In a right-angle vacuum valve, this part leads the gas from an upright shell, 140 mm outside with a 2.5 mm wall, into a side neck 104 mm outside and 99 mm inside, whose axis crosses the shell's at 90 degrees. It fills a round-ended window in the shell, 115 mm along the shell and 107 mm across, centred on the neck's axis, and meets the neck's square end 77 mm from the shell's axis, while a 115 mm disc lifts past inside the shell. We need 1,500 a year, leaking at most 1e-9 mbar l/s with the joints included, for inert and mildly reactive gases from 1e-8 mbar to 2 bar absolute at up to 80 °C, with air outside.

The difficulty is a tight corner between two round tubes. A neck mitred straight onto the shell would put the weld in that sharp corner. I press this piece from 2.5 mm 316L sheet instead, curved like the shell, and pull a round collar out of it.

The corner has a 5 mm radius outside and 7.5 mm inside, so the wall is drawn even. The pressed piece will not be: pulling stretches the rim from an oval hole roughly 230 mm round to 319 mm at mid-wall, which thins it to about 2.5 x sqrt(230 / 319) = 2.1 mm. That is ample for 1 bar across the wall, at 0.1 x 50 / 2.1 = 2.4 MPa. At top and bottom the curve ends 52 + 5 = 57 mm from the neck's axis, and the window's edge is at 57.5 mm. The weld therefore joins two edges that lie flush.

The rim is trimmed flat at 77 mm. The curve is finished by 70 + 5 = 75 mm, which leaves at least 2 mm of straight tube to butt against the neck.

The sheet's thickness is chosen to match the shell, so that the edges at the window melt evenly without filler. At the neck the thinned rim meets a 2.5 mm edge. The punch must therefore hold the collar's bore at 99 mm, so that the bores lie flush and the step of about 0.4 mm falls outside, and the welder must lean the arc toward the neck. The drawing must allow the rim this thinning before the piece is ordered.

The part in CadQuery (millimetres):

```python
"""Collar."""

import cadquery as cq

WALL = 2.5
NECK_D, SHELL_D = 104, 140
BORE, SHELL_BORE = NECK_D - 2 * WALL, SHELL_D - 2 * WALL
COLLAR_REACH, COLLAR_BLEND = 77, 5
WINDOW_W, WINDOW_H = 107, 115  # the collar is pulled from sheet and welded flush into this window of the shell
FLOOR_Z, FLOOR_ROUND = 44, 3
SOCKET_DEPTH = 2
TOP_Z = 201
SHELL_Z = FLOOR_Z + FLOOR_ROUND
SHELL_H = TOP_Z + SOCKET_DEPTH - SHELL_Z


def window():
    """The oval that the shell and its collar share, on the foot of the blend."""
    return cq.Workplane("XZ").slot2D(WINDOW_H, WINDOW_W, 90)


def branched(run_d, branch_d, blend, reach=COLLAR_REACH):
    """An upright cylinder with the side branch blended into it."""
    run = cq.Workplane("XY").cylinder(SHELL_H, run_d / 2).rotate((0, 0, 0), (0, 0, 1), 90)
    branch = (
        cq.Workplane(cq.Plane(origin=(0, 0, 0), xDir=(0, 0, -1), normal=(0, -1, 0)))
        .circle(branch_d / 2)
        .extrude(reach)
    )
    return run.union(branch).edges("%BSPLINE").fillet(blend)


collar = (
    branched(SHELL_D, NECK_D, COLLAR_BLEND)
    .cut(branched(SHELL_BORE, BORE, COLLAR_BLEND + WALL))
    .intersect(window().extrude(SHELL_D))
)

result = collar
```
